Please design the stopper that lets air into a spray gun's paint cup and holds back splashes. It pushes by hand into a well in the polypropylene lid. Datum is the lid's top face: the well is 16 mm wide there, narrows with a 6° included taper and is 8.7 mm deep. Its floor has a 1.5 mm hole, 4.5 mm off centre. Up to 0.3 litres of air a minute must get in without holding back the paint. Owners pull the part out after each job to clean off dried paint, with gloves on and no tool. Thinner and paint splash it. Both mouldings will vary by a tenth or two, and it must still sit tight. The yearly need is 50,000.

Mouldings that vary call for a taper rather than a straight plug. This one matches the well's 6° and is 0.1 mm oversize; each further 0.1 mm of variation just moves it about 1 mm, deeper if the pair is loose and higher if it is tight. It reaches 5.5 mm down, which leaves 3.2 mm of travel and a chamber that catches splashes. With both parts 0.2 mm out, the shift is 3.8 mm. A loose pair then meets the floor with about 0.035 mm of the oversize left, which is a light grip; a tight pair, at the same 0.1 mm squeeze, has only 1.7 mm of the stopper in the well, and 0.8 mm of that is the slimmer lead-in, so just 0.9 mm grips. Neither sits tight, so with both parts 0.2 mm out the stopper as drawn misses that need. A longer skirt alone would leave the loose pair slack on the floor: the lid's well must be 3 mm deeper and the skirt 2.4 mm longer. That gives 3.8 mm of travel, and a tight pair then grips over 3.3 mm. The waist must also be 1 mm taller, to keep room for fingers under the brim when a loose pair sinks that far.

The air hole is 1.2 mm, on the centre, so it never lines up with the well's hole. At 0.3 L/min the air moves at about 4.4 m/s and loses some 30 Pa, equal to 3 mm of paint.

For gloved fingers, a 9 mm waist carries a 16.5 mm brim to pull by. The inside is hollow, which keeps the wall fairly even and lets the taper give a little. It is injection moulded in HDPE, which is soft enough to seal and resists thinner; two side jaws form the waist.

CAD program (CadQuery, mm):

```python
"""Vent. Wedges in the lid's well; its air hole is out of line with the well's."""

from math import radians, tan
import cadquery as cq

PRESS_PLASTIC = 0.1
WELL_D = 16
WELL_TAPER = 6
VENT_SKIRT, VENT_NECK, VENT_D, VENT_HEIGHT, VENT_HOLE = 5.5, 9, 16.5, 8.5, 1.2  # a taper stopper with a knob to pull it by


def step(d, start, end):
    """A plain length of a profile."""
    return [(d, start), (d, end)]


def turned(profile):
    """A solid of revolution about z."""
    points = [(0, profile[0][1]), *[(d / 2, z) for d, z in profile], (0, profile[-1][1])]
    return cq.Workplane("XZ").polyline(points).close().revolve(360, (0, 0, 0), (0, 1, 0))


def well(z, more=0):
    """A point of the splash well's taper, down from the lid's top."""
    return WELL_D + more + 2 * z * tan(radians(WELL_TAPER / 2)), z


VENT_SHOULDER, VENT_BRIM = 1.2, VENT_HEIGHT - 1.3

vent = (
    turned([well(-VENT_SKIRT, -0.5), well(0.8 - VENT_SKIRT, PRESS_PLASTIC), well(VENT_SHOULDER, PRESS_PLASTIC), *step(VENT_NECK, VENT_SHOULDER + 0.5, VENT_BRIM - 0.4),
            (VENT_D, VENT_BRIM), (VENT_D - 0.1, VENT_HEIGHT - 0.4), (VENT_D - 0.9, VENT_HEIGHT)])
    .cut(turned([(WELL_D - 2.5, -VENT_SKIRT), (WELL_D - 2.7, -0.1), (VENT_NECK - 2.6, 0.4), (VENT_NECK - 2.8, VENT_BRIM)]))
    .faces(">Z").workplane(origin=(0, 0, 0))
    .hole(VENT_HOLE)
)

result = vent
```
